Under the mower's top shell hangs a small keypad board with a rubber mat above it. Design what holds the board up against the mat and shields its underside from splashes.

Measure from the board's underside, at its middle. The board is 42 mm along x and 86 mm along y, with plugs and small parts below it that must stay untouched except along the edge. Four shell bosses, 6.2 mm across, with pilots for 2.9 mm screws, end 13.9 mm down at x ±14, y ±48.5. Leads for the main board and rain sensor leave toward the rear, spread over some 35 mm. One thin pair leaves toward the front. Other cables pass 20 mm below the board.

The mat needs an even push all round. Any water that gets in must get out again. 20,000 a year.

The bosses end 13.9 mm below the board, so the cover is a shallow box: its rim presses the board's edge, and its flange screws to the bosses. The push goes round the edge except at the cable openings, and the plugs have the whole depth inside.

Moulded ABS is enough for this load, in a place out of the sun. The walls taper from 2.2 mm to 1.7 mm at the rim, for draft. The floor is 2.5 mm thick and runs out to 106 mm for the four screws, which keeps the lowest face 16.4 mm below the board, above the passing cables.

Two notches open upward from the walls, 40 mm wide at the rear and 12 mm at the front. The leads can be plugged first and the cover put on afterwards. A 3.2 mm hole in the middle of the floor drains it. The notches stay open, so this is a splash guard and not a seal.

CAD program (build123d, mm):

```python
"""Keypad cover. X points to the front. Z counts from the ground: the board's underside lies at KEY_BOARD_Z = 197.4."""

import math
from build123d import *

WALL = 3  # the mower's large mouldings; here it only sets BLEND
THIN_WALL = 2.5  # the cover's floor
DRAFT = 1
BLEND, CREASE = WALL / 2, 38  # usual radius in the inside corners of walls that meet at more than this angle; this cover takes THIN_WALL / 2
SMALL_CLEAR = 3.2
PCB = 1.6
MAT_Z, MAT, KEY_BOARD = 200.2, 1.2, (42, 86)  # the keymat lies under the shell, the board under it
KEY_SCREWS = [(-14, 48.5), (14, 48.5)]
KEY_COVER_Z, KEY_NOTCH_Z = 183.5, 187
KEY_BOARD_Z = MAT_Z - MAT - PCB


def slope(degrees):
    return math.tan(math.radians(degrees))


def both_sides(points):
    return [(x, side * y) for x, y in points for side in (-1, 1)]


def rounded_plan(xs, half, radii, z, inset=0):
    """A rectangle with round corners, behind and ahead, centred on Y."""
    corners = [(xs[0] + radii[0], -1, radii[0], 180), (xs[1] - radii[1], -1, radii[1], 270), (xs[1] - radii[1], 1, radii[1], 0), (xs[0] + radii[0], 1, radii[0], 90)]
    arcs = [Edge.make_circle(r - inset, Plane((x, side * (half - r), z)), a, a + 90) for x, side, r, a in corners]
    return Wire([edge for a, b in zip(arcs, arcs[1:] + arcs[:1]) for edge in (a, Edge.make_line(a @ 1, b @ 0))])


def pad(size, r, root, tip, inset=0, draft=DRAFT):
    """A drafted block with round corners, of that size at its root."""
    plan = lambda z, more: rounded_plan((-size[0] / 2, size[0] / 2), size[1] / 2, (r, r), z, inset + more)
    return Solid.make_loft([plan(root, 0), plan(tip, abs(tip - root) * slope(draft))], ruled=True)


def creases(solid, hollow):
    """The sharp edges of a solid: its valleys if hollow, else its ridges."""
    sides, found = {}, ShapeList()
    for face in solid.faces():
        for edge in face.edges():
            sides.setdefault(edge, []).append(face)
    for edge, faces in sides.items():
        a, b = (face.normal_at(edge @ 0.5) for face in (faces[0], faces[-1]))
        if a.get_angle(b) > CREASE and (a.cross(b).dot(edge % 0.5) < 0) == hollow:
            found.append(edge)
    return found


def blended_room(room, where=None, radius=BLEND):
    """The room in a moulding with its ridges rounded, which become the moulding's inside corners."""
    return room.fillet(radius, [edge for edge in creases(room, False) if not where or where(edge @ 0.5)])


with BuildPart() as cover:
    with BuildSketch(Plane.XY.offset(KEY_COVER_Z)):
        RectangleRounded(KEY_BOARD[0], 2 * KEY_SCREWS[0][1] + 9, 4)
        with Locations(*both_sides(KEY_SCREWS), (0, 0)):  # the middle hole drains it
            Circle(SMALL_CLEAR / 2, mode=Mode.SUBTRACT)
    extrude(amount=-THIN_WALL)
    add(pad(KEY_BOARD, 4, KEY_COVER_Z, KEY_BOARD_Z, 0.2))
    add(blended_room(pad(KEY_BOARD, 4, KEY_COVER_Z, KEY_BOARD_Z + 1, 2.4, -DRAFT), lambda at: at.Z < KEY_NOTCH_Z, THIN_WALL / 2), mode=Mode.SUBTRACT)
    for side, wide in ((-1, 40), (1, 12)):  # notches for the cables
        add(Pos(side * KEY_BOARD[0] / 2, 0) * pad((10, wide), 1, KEY_NOTCH_Z, KEY_BOARD_Z + 1, draft=-DRAFT), mode=Mode.SUBTRACT)

result = cover.part
```
